This part carries a two-board electronics stack in a chiller's electrical box. 2,000 are needed a year.

Datum: axis of the front left standoff, at the height of the rear rail's top. x runs right, y back, z up; mm.

- Six M3 standoffs with 4.2 mm shanks, flush underneath: (0, 0), (140, 0), (0, 114), (140, 114), (28.5, 114), (58.5, 114).
- Front rail: vertical face at y = -11.5; M4 screws at x = -1 and 141, z = -7.
- Rear rail: flat top at z = 0; vertical M4 screws at x = -1 and 141, y = 125.
- Left wall: face at x = -20.5; M4 fixing at y = -1, z = 12.
- Boards cover x -5 to 145 and y -5 to 119, from z = 8 up.
- Room: x -20.5 to 175, y -20 to 140, down to z = -18.
- Load: 350 g of electronics, vibration, 50 N pushes on plugs.
- Mass at most 400 g. Dry air, 0 to 50 °C.

Three mounting faces at right angles suit one folded sheet: a deck on the rear rail, a flange down at the front and a flange up at the left. Laser cutting and two bends need no press tool at 2,000 a year.

I use 1.52 mm DC01 steel, powder coated. The part weighs about 360 g; 2 mm sheet would pass 400 g. Standoffs sit 11 mm in front of the rear screws and 11.5 mm behind the front rail's face, so pushes enter near the supports.

The inside bend radius equals the thickness. A 3.2 mm corner notch separates the flanges and clears the 3.04 mm outer radius. The front and left holes are 4.5 mm for M4. The rear holes are 5.5 mm, used with washers, because they must absorb the scatter of the front bend. The front flange's lower edge tapers by 6 mm over its left 46 mm.

The model, in build123d:

```python
"""Bracket. x and y count from the boards' front left corner, z from the front flange's lower edge; the brief's datum is at (5, 5, 15.98) here."""

from build123d import *

SHEET = BEND_R = 1.52
LEFT, RIGHT, FRONT, REAR = -15.5, 160, -8, 135
DECK_Z, FLANGE_H = 17.5, 20
RELIEF = 3.2  # corner notch between the two flanges
TAPER_L, TAPER_H = 46, 6
FIX_D, FIX_PITCH, FIX_Z = 4.5, 142, 9  # clearance for the cabinet's M4 screws
SIDE_FIX_Y, SIDE_FIX_Z = 4, 28
REAR_FIX_Y, REAR_FIX_D = 130, 5.5
BOARD_W = 150
BOARD_D = 124
INSET = 5
FOOT_D = 4.2
SIDES = (INSET, BOARD_W - INSET)
CORNERS = [(x, y) for y in (INSET, BOARD_D - INSET) for x in SIDES]
CONTACT_X = 48.5
RESTS = [(CONTACT_X + side * 15, BOARD_D - INSET) for side in (-1, 1)]
FEET = CORNERS + RESTS
FIX_X = [(BOARD_W + side * FIX_PITCH) / 2 for side in (-1, 1)]

outer_r = BEND_R + SHEET
with BuildPart() as bracket:
    with BuildSketch(Plane.XZ.offset(-REAR)) as side:  # deck and left flange
        with Locations((LEFT, DECK_Z - SHEET)):
            Rectangle(RIGHT - LEFT, FLANGE_H, align=Align.MIN)
        fillet(side.vertices().sort_by_distance((LEFT, 0, 0))[0], outer_r)
        with Locations((LEFT + SHEET, DECK_Z)):
            RectangleRounded(2 * RIGHT, 2 * FLANGE_H, BEND_R, align=Align.MIN, mode=Mode.SUBTRACT)
    extrude(amount=REAR - FRONT - RELIEF)
    with BuildSketch(Plane.YZ.offset(LEFT + RELIEF)) as front:  # front flange
        with Locations((FRONT, 0)):
            Rectangle(RELIEF, DECK_Z, align=Align.MIN)
        fillet(front.vertices().sort_by_distance((FRONT, DECK_Z, 0))[0], outer_r)
        with Locations((FRONT + SHEET, DECK_Z - SHEET)):
            RectangleRounded(DECK_Z, 2 * DECK_Z, BEND_R, align=(Align.MIN, Align.MAX), mode=Mode.SUBTRACT)
    extrude(amount=RIGHT - LEFT - RELIEF)
    with BuildSketch(Plane.XZ.offset(-FRONT)):
        Polygon((LEFT + RELIEF, 0), (LEFT + RELIEF + TAPER_L, 0), (LEFT + RELIEF, TAPER_H), align=None)
        with Locations([(x, FIX_Z) for x in FIX_X]):
            Circle(FIX_D / 2)
    extrude(amount=-SHEET, mode=Mode.SUBTRACT)
    with BuildSketch(Plane.YZ.offset(LEFT)), Locations((SIDE_FIX_Y, SIDE_FIX_Z)):
        Circle(FIX_D / 2)
    extrude(amount=SHEET, mode=Mode.SUBTRACT)
    with Locations(FEET):
        Hole(FOOT_D / 2)
    with Locations([(x, REAR_FIX_Y) for x in FIX_X]):
        Hole(REAR_FIX_D / 2)

result = bracket.part
```
